This gear turns the spindle of an M8 tap in a press tool with 3 N m, at up to 1,420 rpm and reversing every stroke, while the spindle slides through it; it is driven by a 25-tooth idler of module 1.25 at 32.5 mm. Two ball bearings, 15 x 24 x 5 mm with inner rings 17.9 mm outside, carry it at the floor and the roof of a cavity 14 mm high and 38 mm across, in which the idler's teeth lie at 2 to 12 mm from the floor. The spindle's stem is 11.96 mm across with two opposite keyways, 4 mm wide and 1.5 mm deep, whose angle to the teeth must bring the spindle's set screw to face a port in the case; under full torque the stem must slide with less than the 146 N of a relief spring, and 12 gears are needed a year.

At 32.5 mm the pair has 2 x 32.5/1.25 = 52 teeth, so this gear has 27. It is turned and hobbed from 16MnCr5, case-hardened and ground, and the bore is wire-cut together with its keys.

The two keys are part of the gear, 3.9 mm wide and 1.4 mm high, so no loose key can creep as the spindle slides. They run the full 24 mm length. As the stem is round, their flanks bear on it only from 4.6 to 5.64 mm off the axis, a height of 1.04 mm. The torque puts 3,000/5.1 = 588 N on them, or 588/(2 x 24 x 1.04) = 12 MPa. At a friction of 0.15 the drag is 88 N, below the relief spring's 146 N. The keys are cut at a set angle to the teeth, which turns the set screw to its port.

Journals of 15 mm leave a 1.5 mm wall round the 12 mm bore. Shoulders of 17.5 mm meet only the inner rings, and stand 2 mm beyond the 10 mm wide teeth on both sides.

CAD program (FreeCAD, mm):

```python
"""M8 spindle gear."""

import math
import FreeCAD as App
import Part
from FreeCAD import Vector


def polar(radius, angle, at=(0, 0)):
    return at[0] + radius * math.cos(math.radians(angle)), at[1] + radius * math.sin(math.radians(angle))


def heading(a, b):
    return math.degrees(math.atan2(b[1] - a[1], b[0] - a[0]))


def apex(a, b, from_a, from_b):
    """The point to the right of a-b that lies so far from each."""
    base = math.dist(a, b)
    return polar(from_a, heading(a, b) - math.degrees(math.acos((base ** 2 + from_a ** 2 - from_b ** 2) / 2 / base / from_a)), a)


def station(number, offset=(0, 0)):
    return PILOT_X + offset[0], FIRST_Y - number * FEED + offset[1]


JOURNAL_OVER = 0.005
FEED, FIRST_Y, PILOT_X = 16.75, 125, 24
SMALL = (-9.25, 3.25)  # the M3 hole of the terminal, from its M8 hole
UNIT_Y = 11
DRIVE = (-120, UNIT_Y)
GEAR_M, GEAR_W, GEAR_HUB, BACKLASH, MAIN_TEETH, IDLER_TEETH = 1.25, 10, 2, 0.1, 60, 25
PINION_BEARING = dict(bore=15, width=5, shoulder=17.5)  # 6802
CAVITY_H = GEAR_W + 2 * GEAR_HUB
TAPS = [dict(at=station(6), teeth=27),
        dict(at=station(8, SMALL), teeth=18)]
SPINDLES = [tap["at"] for tap in TAPS]
FIRST_IDLER = polar(GEAR_M * (MAIN_TEETH + IDLER_TEETH) / 2, 3, DRIVE)
LAST_IDLER = apex(*SPINDLES, *[GEAR_M * (IDLER_TEETH + tap["teeth"]) / 2 for tap in TAPS])
IDLERS = [FIRST_IDLER, apex(FIRST_IDLER, LAST_IDLER, *[GEAR_M * IDLER_TEETH] * 2), LAST_IDLER]
STEM_D = 12
KEYWAY_W, KEYWAY_DEPTH, KEY_PLAY = 4, 1.5, 0.1


def gear_outline(teeth):
    """Involute teeth of 20 degrees, with a tooth on +x."""
    pitch_r = GEAR_M * teeth / 2
    base, root, tip = pitch_r * math.cos(math.radians(20)), pitch_r - 1.25 * GEAR_M, pitch_r + GEAR_M

    def involute(r):
        angle = math.acos(min(1, base / r))
        return math.tan(angle) - angle

    def point(r, angle):
        return Vector(*polar(r, angle), 0)

    def flank(r, tooth, side):
        half = (math.pi * GEAR_M - BACKLASH) / 4 / pitch_r + involute(pitch_r) - involute(r)
        return point(r, 360 * tooth / teeth + side * math.degrees(half))

    curves = []
    for k in range(teeth):
        curves += [
            Part.LineSegment(flank(root, k, -1), flank(base, k, -1)),
            Part.Arc(*[flank(r, k, -1) for r in (base, pitch_r, tip)]),
            Part.Arc(flank(tip, k, -1), point(tip, 360 * k / teeth), flank(tip, k, 1)),
            Part.Arc(*[flank(r, k, 1) for r in (tip, pitch_r, base)]),
            Part.LineSegment(flank(base, k, 1), flank(root, k, 1)),
            Part.Arc(flank(root, k, 1), point(root, 360 * (k + 0.5) / teeth), flank(root, k + 1, -1)),
        ]
    return Part.Face(Part.Wire([curve.toShape() for curve in curves]))


def gear_shaft(teeth, b):
    journal = Part.makeCylinder((b["bore"] + JOURNAL_OVER) / 2, CAVITY_H + 2 * b["width"], Vector(0, 0, -b["width"]))
    journal = journal.makeChamfer(0.4, [e for e in journal.Edges if isinstance(e.Curve, Part.Circle)])
    shoulder = Part.makeCylinder(b["shoulder"] / 2, CAVITY_H)
    wheel = gear_outline(teeth).extrude(Vector(0, 0, GEAR_W))
    wheel.translate(Vector(0, 0, GEAR_HUB))
    return journal.multiFuse([shoulder, wheel]).removeSplitter()


def keyed_bore(tap, z0, z1):
    """Two keys in one with the gear, set so that the spindle's set screw faces its port."""
    depth, width = KEYWAY_DEPTH - KEY_PLAY, KEYWAY_W - KEY_PLAY
    bore = Part.makeCylinder(STEM_D / 2, z1 - z0, Vector(0, 0, z0))
    key = Part.makeBox(2 * depth, width, z1 - z0, Vector(STEM_D / 2 - depth, -width / 2, z0))
    bore = bore.cut(key).cut(key.rotated(Vector(0, 0, 0), Vector(0, 0, 1), 180))
    return bore.rotated(Vector(0, 0, 0), Vector(0, 0, 1), 90 - pinion_angle(tap))


def meshed(driver, driver_teeth, angle, at, teeth):
    """The angle at which a gear meshes with its driver."""
    line = heading(driver, at)
    return line + 180 + (180 + (line - angle) * driver_teeth) / teeth


IDLER_ANGLES = [meshed(DRIVE, MAIN_TEETH, 0, IDLERS[0], IDLER_TEETH)]
for before, after in zip(IDLERS, IDLERS[1:]):
    IDLER_ANGLES.append(meshed(before, IDLER_TEETH, IDLER_ANGLES[-1], after, IDLER_TEETH))


def pinion_angle(tap):
    return meshed(LAST_IDLER, IDLER_TEETH, IDLER_ANGLES[-1], tap["at"], tap["teeth"]) % (360 / tap["teeth"])


tap = TAPS[0]

gear = gear_shaft(tap["teeth"], PINION_BEARING)
gear = gear.cut(keyed_bore(tap, -PINION_BEARING["width"], CAVITY_H + PINION_BEARING["width"]))

result = gear.removeSplitter()
Part.show(result)
```
